Fill the bay over the rear end of a rotor boom's pylon, inside a drone's starboard wing. Datum: the pylon's rear locating pin; x across, y along the boom, z up from the chord plane of the drone's body.

- Two 3 mm plywood ribs, 36 mm apart face to face, centred on the pin. They can be cut to suit.
- Lower skin: its inside is at about z 6 and rises some 2 mm outboard over the bay, and 1 mm aft from bar to bar.
- Two tapped bars, 7 wide and 4 high, lie across at y ±9 with undersides at z 15. They run through the ribs.
- Four 5 mm metal sleeves come up to the bars at x ±13.5. Plastic bosses round them, 7.6 mm across, bear on your underside.
- The pin is 5 mm, up to z 13. Another pin already fixes the boom lengthwise.

This end sees 240 N upward or 175 N downward. 30 a year.

The block has a sloping underside, crossing grooves and side tenons, and only 30 are needed. Powder-printed PA12 makes it in one piece without tools.

It is 35.9 mm wide, 0.1 under the bay, and 33 mm long. The underside follows the skin, so the bosses meet a full face. The top is at z 16.5 and has grooves 1.5 mm deep, which hold the bars in place while the screws go in.

Sleeves pass through 6 mm holes and touch only the bars, so the screw preload stays out of the plastic.

The pin's hole is a slot, 5.2 wide and 7.2 long. It guides sideways, and it leaves the length to the other pin.

Above the bars, 2 mm cheeks rise to z 28 and carry tenons of 12 x 5 mm into both ribs. The block is then keyed in the ribs, and glue alone does not hold it.

The part in CadQuery (millimetres):

```python
"""Starboard rear hard point.

The origin is the drone's: the locating pin, here called the pilot, stands at x -416, y 97. Outboard is -x and aft is +y; z is the brief's."""

import math
import cadquery as cq

DIHEDRAL = 4
ROOT_X, ROOT_NOSE, TAIL_Y = 172, -292, 218
TIP_X, TIP_NOSE, TIP_TAIL = 958, 152, 378
ROOT_ABOVE, ROOT_BELOW = 33, 19
UP, DOWN = 1, -1
FOIL = {UP: (0.55, 0.32), DOWN: (0.5, 0.3)}  # bluntness of the nose, and place of the crest along the chord
WING_WALL = 1
BOND = 0.15
PARTING = 0.08
PLAY = 0.2
BOOM_X = 416
PYLON_W = 36
PYLON_ROWS = (88, 106)
PYLON_PITCH = 27
ROW_EDGE = 7
PILOT_D = 5
SLEEVE_CLEAR = 6
PILOT_SLOT = 2
PLY = 3
BOOM_RIBS_X = (396.5, 435.5)
NUT_BAR_W, NUT_BAR_T, NUT_BAR_Z, NUT_BAR_SINK = 7, 4, 15, 1.5
TENON, TENON_Z, CHEEK_T = (12, 5), 25.5, 2  # a hard point's tenons into the boom ribs, and the cheeks that carry them
BASE = (True, True, False)
SLOPE = math.tan(math.radians(DIHEDRAL))


def mix(a, b, f):
    return a + (b - a) * f


def bulge(s, blunt, crest):
    """One side of a wing section at chord fraction s: 0 at both edges and 1 at the crest."""
    return (s / crest) ** blunt * ((1 - s) / (1 - crest)) ** (blunt * (1 - crest) / crest)


def wing(x, s, side):
    """y and z of the port wing's skin at span x and chord fraction s."""
    f = (x - ROOT_X) / (TIP_X - ROOT_X)
    nose, tail = mix(ROOT_NOSE, TIP_NOSE, f), mix(TAIL_Y, TIP_TAIL, f)
    high = (ROOT_ABOVE if side == UP else ROOT_BELOW) * (tail - nose) / (TAIL_Y - ROOT_NOSE)
    return mix(nose, tail, s), (x - ROOT_X) * SLOPE + side * (high * bulge(s, *FOIL[side]) + (WING_WALL + PARTING + 0.02) * s)


def inset(form, x, s, side, depth):
    """y and z of the surface that lies depth under the skin, in the plane of x."""
    u, near, step = x, min(max(s, 0.0002), 0.998), 0.0001
    for _ in range(3):
        ys, zs = ((b - a) / (2 * step) for a, b in zip(form(u, near - step, side), form(u, near + step, side)))
        yx, zx = ((b - a) / (2 * step) for a, b in zip(form(u - step, near, side), form(u + step, near, side)))
        normal = (yx * zs - zx * ys, -zs, ys)
        nx, ny, nz = (side * depth * n / math.hypot(*normal) for n in normal)
        y, z = form(u, s, side)
        u = x + nx
    return y - ny, z - nz


CHORD_STEPS = [(1 - math.cos(math.pi * k / 30)) / 2 for k in range(31)]


def chord_points(form, x, side, depth):
    """One side of the section at x, from the leading to the trailing edge."""
    points = [inset(form, x, s, side, depth) for s in CHORD_STEPS]
    points[0], points[-1] = (points[0][0], form(x, 0, side)[1]), (form(x, 1, side)[0], points[-1][1])
    return points


def wing_layer(side, depth, reach):
    """What lies between a surface of the wing and the height reach, where the boom crosses."""
    sections = []
    for x in (BOOM_X - PYLON_W, BOOM_X + PYLON_W):
        points = chord_points(wing, x, side, depth)
        section = (
            cq.Workplane("YZ", origin=(x, 0, 0))
            .spline(points, parameters=[float(k) for k in range(len(points))])
            .lineTo(points[-1][0], reach)
            .lineTo(points[0][0], reach)
            .close()
        )
        sections.append(section.val())
    return cq.Workplane(obj=cq.Solid.makeLoft(sections, True))


PILOT_Y, LAND_START = sum(PYLON_ROWS) / 2, PYLON_ROWS[0] - ROW_EDGE

NUT_BARS = [(BOOM_X, y) for y in PYLON_ROWS]
BAR_HOLES = [(x + k * PYLON_PITCH / 2, y) for x, y in NUT_BARS for k in (-1, 1)]


def hard_point():
    """Fills the bay between the boom ribs over a pylon's screws, and is tenoned into both. The rear one has a slot for its pilot"""
    wide, long, top = BOOM_RIBS_X[1] - BOOM_RIBS_X[0] - PLY - 0.1, 2 * (PILOT_Y - LAND_START) + 1, NUT_BAR_Z + NUT_BAR_SINK

    def at(z):
        return cq.Workplane("XY", origin=(BOOM_X, PILOT_Y, z))

    block = (
        at(0)
        .box(wide, long, TENON_Z + TENON[1] / 2, centered=BASE)
        .union(at(TENON_Z).box(wide + 2 * (PLY - PLAY), *TENON))
        .cut(at(top).box(wide - 2 * CHEEK_T, long, TENON_Z, centered=BASE))
        .intersect(wing_layer(DOWN, WING_WALL + BOND, 60))
    )

    windows = cq.Workplane("XY").pushPoints(NUT_BARS).rect(14, NUT_BAR_W).extrude(top).edges("|Z").fillet(3)
    sleeves = cq.Workplane("XY").pushPoints(BAR_HOLES).circle(SLEEVE_CLEAR / 2).extrude(top)
    pilot = at(0).slot2D(PILOT_SLOT + PILOT_D + PLAY, PILOT_D + PLAY, 90).extrude(top)
    bars = (
        cq.Workplane("XY", origin=(0, 0, NUT_BAR_Z))
        .pushPoints(NUT_BARS)
        .box(wide, NUT_BAR_W + PLAY, NUT_BAR_T + PLAY, centered=BASE)
    )
    return block.cut(windows).cut(sleeves).cut(pilot).cut(bars)


port = hard_point()

result = port.mirror("YZ")
```
